At the rear of a stepper motor's stator, this part insulates eight coils from the steel and also carries the terminal board. Its slots are bounded by 4 mm pole necks, shoes of 14.5 mm outer radius and yoke flats 18.8 mm from the axis, with 1.4 mm mouths for the winding needle; the stack is 30 ±0.25 mm high, its other half is lined from the front to a depth of 14.7 mm, and the coils stand 3.3 mm out of it. Measured from the stack's end face, the 1 mm board lies at 6 to 7 mm, with two 1.8 mm holes 9.75 mm either side of the centre line and 17.2 mm out along it; its socket's side walls end 18.9 mm from the axis and need backing when a plug is pushed in, and the end cap's floor is at 7.9 mm. The winding runs at about 105 °C, and 100,000 are made a year.

Moulding in glass-filled nylon PA6-GF30 lets one piece be slot liner, coil former and board mount, with no screws or clips for the board.

The liner has 0.8 mm walls, 0.6 degrees of draft and sleeves 14.7 mm long, which stop short of those from the front even in the lowest stack. A lip and a rim 4 mm high hold in the coil ends.

Two posts, set in the rim, stand 6 mm above the stack's end and carry the board. Each ends in a 1.6 mm peg that passes through the board and is heat-staked to a head 2.5 mm across and 0.4 mm high. The head ends at 7.4 mm, so it clears the cap's floor by 0.5 mm.

Between the posts the rim is 1.5 mm higher. It stands about 0.1 mm behind the socket's side walls, so the push of a plug goes into the rim and not only into the soldered pins.

CAD program (CadQuery, mm):

```python
"""Rear insulator. Two posts carry the board, on pegs that are heat-staked behind it. The rim rises between them and backs the socket's cheeks."""

from math import cos, radians, sin, tan
import cadquery as cq

SIDE = 42
REAR_H = 9.5
SHOE_D = 29
YOKE = 18.8
POLES = 8
NECK_W = 4
MOUTH_W = 1.4
MOUTH_L = 5
SLOT_R = 0.3
WALL, DRAFT, SLEEVE_PLAY, SLEEVE_L, RIM_H = 0.8, 0.6, 0.1, 14.7, 4
POST_D, PEG_D, PEG_AT, STAKE_D, STAKE_H, BRACE_H = 2.2, 1.6, (9.75, -17.2), 2.5, 0.4, 1.5
BOARD_T = 1
BOARD_Z = 2.5
POLE_ANGLE = 360 / POLES
PEGS = [(side * PEG_AT[0], PEG_AT[1]) for side in (-1, 1)]


def slope(height, angle):
    return height * tan(radians(angle))


def turned(*points):
    """A solid of revolution about z, from (radius, z) corners."""
    return cq.Workplane("XZ").polyline(points).close().revolve(360, (0, 0, 0), (0, 1, 0))


def facing_down(z):
    """A workplane at height z whose extrusions go down."""
    return cq.Workplane("YX", origin=(0, 0, z))


def octagon(flats):
    radius = flats / cos(radians(POLE_ANGLE / 2))
    angles = [radians((i + 0.5) * POLE_ANGLE) for i in range(POLES)]
    corners = [(radius * cos(a), radius * sin(a)) for a in angles]
    return cq.Sketch().polygon(corners + corners[:1])


def winding_slots(inset=0):
    """The eight rooms between yoke, necks and pole shoes."""
    slots = octagon(YOKE - inset).circle(SHOE_D / 2 + inset, mode="s")
    for i in range(POLES // 2):
        slots = slots.rect(SIDE, NECK_W + 2 * inset, angle=i * POLE_ANGLE, mode="s")
    return slots.vertices().fillet(SLOT_R)


def make_front_insulator():
    """z = 0 lies on the end of the stack, and the sleeves line half the length of the slots."""
    liner, lean = SLEEVE_PLAY + WALL, slope(RIM_H, DRAFT)
    lip = SHOE_D / 2 - lean
    sleeves = facing_down(0).placeSketch(winding_slots(SLEEVE_PLAY)).extrude(SLEEVE_L, taper=DRAFT)
    rooms = facing_down(WALL).placeSketch(winding_slots(liner)).extrude(WALL + SLEEVE_L, taper=DRAFT)
    mouths = (
        facing_down(RIM_H)
        .polarArray(SHOE_D / 2, POLE_ANGLE / 2, 360, POLES)
        .rect(MOUTH_L, MOUTH_W + 2 * slope(RIM_H + SLEEVE_L, DRAFT))
        .extrude(RIM_H + SLEEVE_L, taper=DRAFT)
    )
    return (
        cq.Workplane("XY")
        .placeSketch(octagon(YOKE + lean))
        .extrude(RIM_H, taper=DRAFT)
        .cut(facing_down(RIM_H).placeSketch(octagon(YOKE - WALL)).extrude(RIM_H - WALL, taper=DRAFT))
        .union(turned((0, 0), (lip + WALL + 2 * lean, 0), (lip + WALL + lean, RIM_H), (0, RIM_H)))
        .cut(turned((0, 0), (lip, 0), (lip + lean, RIM_H), (0, RIM_H)))
        .union(sleeves)
        .cut(rooms)
        .cut(mouths)
    )


staked = True

post = REAR_H - BOARD_Z - BOARD_T
head_d, head_h = (STAKE_D, STAKE_H) if staked else (PEG_D, STAKE_H * (STAKE_D / PEG_D) ** 2)

brace = (
    cq.Workplane("XY", origin=(0, 0, RIM_H))
    .placeSketch(octagon(YOKE))
    .extrude(BRACE_H)
    .cut(cq.Workplane("XY", origin=(0, 0, RIM_H)).placeSketch(octagon(YOKE - WALL)).extrude(BRACE_H))
    .intersect(
        cq.Workplane("XY", origin=(0, -SIDE, RIM_H))
        .box(2 * PEG_AT[0], SIDE, BRACE_H, centered=(True, False, False))
    )
)

frame = make_front_insulator().union(brace)
for x, y in PEGS:
    pillar = (
        turned((0, 0), (POST_D / 2 + slope(post, DRAFT), 0), (POST_D / 2, post), (0, post))
        .union(cq.Workplane("XY").circle(PEG_D / 2).extrude(post + BOARD_T))
        .union(cq.Workplane("XY", origin=(0, 0, post + BOARD_T)).circle(head_d / 2).extrude(head_h))
    )
    frame = frame.union(pillar.translate((x, y, 0)))

result = frame
```
